Lid for the dry box of a pool cleaner: 0.3 bar from inside in the leak test and from outside at 3 m depth. Lamps inside must be visible.

Datum: joint plane z = 0, centre of the box.
- Box opening: 89 × 136 mm. A 3 mm gasket cord surrounds it on a 96 × 143 mm path, 0.6 mm proud.
- Twelve 2.9 mm screws: x = ±55 at y = ±16.5 and ±49.5; x = ±20 at y = ±78.5.
- Motor inside: 36 mm across, at y = −37.5, up to z = 32.5.
- Lamp board: top at z = 27, two 2.9 mm screws at x = ±22, y = −9.5.
- Four 3 mm contact pins at y = 11.5, x = ±5 and ±33, with 6.5 mm hexagon collars 1.5 mm thick and 1.5 mm O-ring cord. The collars' tops lie at z = 36.
- The inner pair takes a 19 × 10 mm plug with two cut corners and barbs at z = 37.5 to 41.5.
- Ceiling: z = 40.5, open over the plug up to 45.
- A 10 mm test port.

30,000 a year.

Pressure and light together point to clear polycarbonate, injection moulded. The top lies at z = 36 and is 2.5 mm thick. As a clamped plate of 83 × 130 mm at 0.03 MPa it sees 0.47 × 0.03 × 83² / 2.5² = 16 MPa, which polycarbonate carries easily. It bends about 1 mm, and the flat top would clear the motor by only 1 mm. A shallow dome there raises the gap to 3.5 mm.

The flat rim presses the gasket home, and lugs carry the twelve screws. A 3 mm lip enters the box with 0.3 mm of play and centres the lid.

Each contact pin has a hexagonal recess, so it cannot turn while its nut is tightened. Under that lies a gland 5.3 mm wide, which squeezes the O-ring by 0.35 mm. Bosses reach down to the lamp board and support it.

The plug's shroud rises to z = 44.6. It has the two cut corners, windows for the barbs, and slits that let water drain. The 10 mm port sits in a free corner.

The part in CadQuery (millimetres):

```python
"""Core lid. Clear, for the lamps. The two charge pins and the two water electrodes pass through it, each in an O-ring under its collar.

Here the joint plane lies at z = 136, and the centre of the box at x = 0, y = 17.5.
"""

import math
import cadquery as cq

WALL = 2.5
THIN = 2
DRAFT = 1
FINE_DRAFT = 0.6
PLAY = 0.3
SMALL = (2.9, 2.3, 3.2, 6.5)
PILOT, CLEAR, BOSS = 1, 2, 3
SOCKET, SOCKET_Y, SOCKET_TOP, SOCKET_WALL, SOCKET_KEY = (19, 10), 29, 180.6, 1.5, 2.5
SOCKET_CATCH, SOCKET_DRAIN = (4, 173.5, 177.5), 1.6  # windows into which the plug's barbs snap, and slits that drain it
PUMP_Y = -20
CORE_SIZE = (94, 141, 14)
CORE_Y = 17.5
CORE_Z = (104, 136, 172)
RIM = 4.5
CORE_SCREWS = [*[(x, y) for y in (-32, 1, 34, 67) for x in (55, -55)], *[(x, y) for y in (-61, 96) for x in (20, -20)]]
DOME = (37, 2.5)  # keeps the lid off the motor under 3 m of water
PORT, PORT_D = (30, 62), 10  # for the leak test; its bung is pressed in afterwards, and blows out at about 0.7 bar if a cell gasses
BOARD_T = 1.6
LIGHT_AT = (0, 23, 161.4)
LIGHT_HOLES = [(22, -15), (-22, -15)]
CONTACT_D = 3
CONTACT_COLLAR = (6.5, 1.5)
CONTACTS = [(x, SOCKET_Y) for x in (5, -5, 33, -33)]
CONTACT_BOSS = 8.5
CONTACT_GLAND = (5.3, 2.1)
PUMP = (0, PUMP_Y)
COLLAR_Z = CORE_Z[2] - CONTACT_COLLAR[1]


def oblong(width, length, radius, at=(0, 0), grow=0.0):
    return (
        cq.Sketch()
        .push([at])
        .rect(width + 2 * grow, length + 2 * grow)
        .reset()
        .vertices()
        .fillet(radius + grow)
    )


def drafted(sketch, wide, narrow, draft=DRAFT):
    """The sketch at height wide, extruded to height narrow and shrinking by the draft on its way."""
    solid = cq.Workplane("XY").placeSketch(sketch).extrude(abs(narrow - wide), taper=draft)
    if narrow < wide:
        solid = solid.mirror("XY")
    return solid.translate((0, 0, wide))


def pegs(points, diameter, wide, narrow, draft=FINE_DRAFT):
    """Round bosses or core pins, of that diameter at height wide."""
    length = abs(narrow - wide)
    cone = cq.Solid.makeCone(
        diameter / 2,
        diameter / 2 - length * math.tan(math.radians(draft)),
        length,
        cq.Vector(0, 0, 0),
        cq.Vector(0, 0, narrow - wide),
    )
    return cq.Workplane("XY", origin=(0, 0, wide)).pushPoints(points).eachpoint(lambda loc: cone.moved(loc))


def holes(points, diameter, start, end):
    return cq.Workplane("XY", origin=(0, 0, start)).pushPoints(points).circle(diameter / 2).extrude(end - start)


def core_plan(grow=0.0):
    return oblong(*CORE_SIZE, (0, CORE_Y), grow)


def socket_plan(grow=0.0):
    """The charger's plug, or grown the shroud round it."""
    x, y, key = SOCKET[0] / 2 + grow, SOCKET[1] / 2 + grow, SOCKET_KEY + grow * (2 - math.sqrt(2))
    points = [(-x, y), (-x, key - y), (key - x, -y), (x - key, -y), (x, key - y), (x, y), (-x, y)]
    return cq.Sketch().polygon([(px, SOCKET_Y + py) for px, py in points]).vertices().fillet(0.5 + grow)


rim, top = CORE_Z[1:]
board = [(x, LIGHT_AT[1] + y) for x, y in LIGHT_HOLES]
board_z = LIGHT_AT[2] + BOARD_T

room = (
    drafted(core_plan(-WALL - PLAY - THIN), rim - 3, top - WALL)
    .faces(">Z")
    .edges()
    .fillet(1.5)
    .union(pegs([PUMP], DOME[0], top - WALL, top - WALL + DOME[1], 30))
)

# The core's rim with a lug out to each screw; the bars between opposite lugs go with the room
side_screws, end_screws = CORE_SCREWS[:8:2], CORE_SCREWS[8:10]
lugs = (
    cq.Workplane("XY", origin=(0, 0, rim))
    .placeSketch(core_plan(RIM))
    .extrude(3)
    .union(
        cq.Workplane("XY", origin=(0, 0, rim))
        .pushPoints([(0, y) for _, y in side_screws])
        .slot2D(2 * side_screws[0][0] + 7, 7)
        .extrude(3)
    )
    .union(
        cq.Workplane("XY", origin=(0, 0, rim))
        .pushPoints([(x, CORE_Y) for x, _ in end_screws])
        .slot2D(2 * (CORE_Y - end_screws[0][1]) + 7, 7, 90)
        .extrude(3)
    )
)

lid = (
    drafted(core_plan(-WALL), rim, top)
    .faces(">Z")
    .edges()
    .fillet(4)
    .union(lugs)
    .union(drafted(core_plan(-WALL - PLAY), rim, rim - 3, 5))
    .union(pegs([PUMP], DOME[0] + 2 * WALL, top, top + DOME[1], 30))
    .cut(room)
)

lid = (
    lid.union(pegs(board, SMALL[BOSS], top - 1, board_z))
    .union(pegs(CONTACTS, CONTACT_BOSS, top - 1, board_z))
    .union(pegs(board, 6.4, top - 1, top + 1.5))
    .union(drafted(socket_plan(SOCKET_WALL), top, SOCKET_TOP, FINE_DRAFT))
)

# Where the plug's barbs catch, from in front of the shroud back through it
width, low, high = SOCKET_CATCH
front, back = SOCKET_Y - SOCKET[1] / 2 - SOCKET_WALL - 1, SOCKET_Y + SOCKET[1]
socket_windows = cq.Workplane("XY", origin=(0, (front + back) / 2, (low + high) / 2)).box(width, back - front, high - low)

lid = (
    lid.cut(drafted(socket_plan(0.1), SOCKET_TOP, top, FINE_DRAFT))
    .cut(socket_windows)
    .cut(drafted(oblong(2 * SOCKET[0], SOCKET_DRAIN, 0.5, (0, SOCKET_Y + 1)), SOCKET_TOP, top, FINE_DRAFT))
)

collars = (
    cq.Workplane("XY", origin=(0, 0, COLLAR_Z))
    .pushPoints(CONTACTS)
    .polygon(6, 2 * (CONTACT_COLLAR[0] + 0.1) / math.sqrt(3))
    .extrude(top - COLLAR_Z)
)

lid = (
    lid.cut(holes(CORE_SCREWS, SMALL[CLEAR], rim, rim + 3))
    .cut(pegs(board, SMALL[PILOT] + 0.1, board_z, top + 1.5 - THIN))  # drafted, for thread-forming screws
    .cut(collars)
    .cut(holes(CONTACTS, CONTACT_GLAND[0], COLLAR_Z, COLLAR_Z - CONTACT_GLAND[1]))
    .cut(holes(CONTACTS, CONTACT_D + 0.2, LIGHT_AT[2], top))
    .cut(holes([PORT], PORT_D, top - WALL, top))
)

result = lid
```
